- Small contact for the 2 A signal circuits of a sealed contactor. The same piece serves as fixed and as moving contact, and two of them meet face to face.
- Closed force is only 0.8 N per pair, so the surface must conduct without being scrubbed clean.
- Every mounting is brass strip 0.61 mm thick with a 1 mm hole. The narrowest strip is 2.4 mm wide, with the hole on its centreline and 1.2 mm from its end.
- With a pair open, the facing strips are 2.2 mm apart, and the air gap must be 1.4 mm.
- Two moving strips work back to back and come within 2.6 mm of each other. Both carry contacts.
- The moving strip can tilt a little as it lands.
- Eight per contactor, 160,000 a year.

A force of 0.8 N will not reliably break through the oxide on bare brass, so each strip gets a fine silver rivet. Using one piece in all eight places makes 160,000 a year, which suits cold heading from wire.

Two heads share the 2.2 mm between strips. At 0.4 mm each they leave the 1.4 mm gap. The head is 2 mm across, so 0.2 mm of brass shows on either side of it on the narrowest strip.

The face is domed by 0.12 mm, a radius of about 4.2 mm. A tilted strip therefore still touches near the middle instead of on the rim.

The 1 mm shank fills the hole when the tail is set, and the tail spreads to 1.6 mm with a height of 0.3 mm. Between the two back-to-back strips, the tails still leave 2 mm. Before setting, the shank must enter that hole freely, so the rivet is headed from 0.9 mm wire. The head needs 1.07/0.636 = 1.7 mm of it, or 1.9 diameters, still an easy upset.

CAD program (build123d, mm):

```python
"""Auxiliary contact."""

from build123d import *

AUX_T = 0.61
DOME_H = 0.12
AUX_TIP_D, AUX_TIP_H, AUX_SHANK_D, AUX_TAIL_D, AUX_TAIL_H = 2, 0.4, 1, 1.6, 0.3
AUX_TIP = (AUX_TIP_D, AUX_TIP_H, AUX_SHANK_D, AUX_TAIL_D, AUX_TAIL_H)


def contact_rivet(head_d, head_h, shank_d, tail_d, tail_h, grip):
    """A domed silver rivet as set; its head stands on z = 0."""
    with BuildPart() as rivet:
        with BuildSketch(Plane.XZ):
            with BuildLine():
                rim = (head_d / 2, head_h - DOME_H)
                Polyline((0, head_h), (0, -grip - tail_h), (tail_d / 2, -grip - tail_h), (tail_d / 2, -grip),
                         (shank_d / 2, -grip), (shank_d / 2, 0), (head_d / 2, 0), rim)
                TangentArc((0, head_h), rim, tangent=(1, 0))
            make_face()
        revolve(axis=Axis.Z)
    return rivet.part


result = contact_rivet(*AUX_TIP, AUX_T)
```
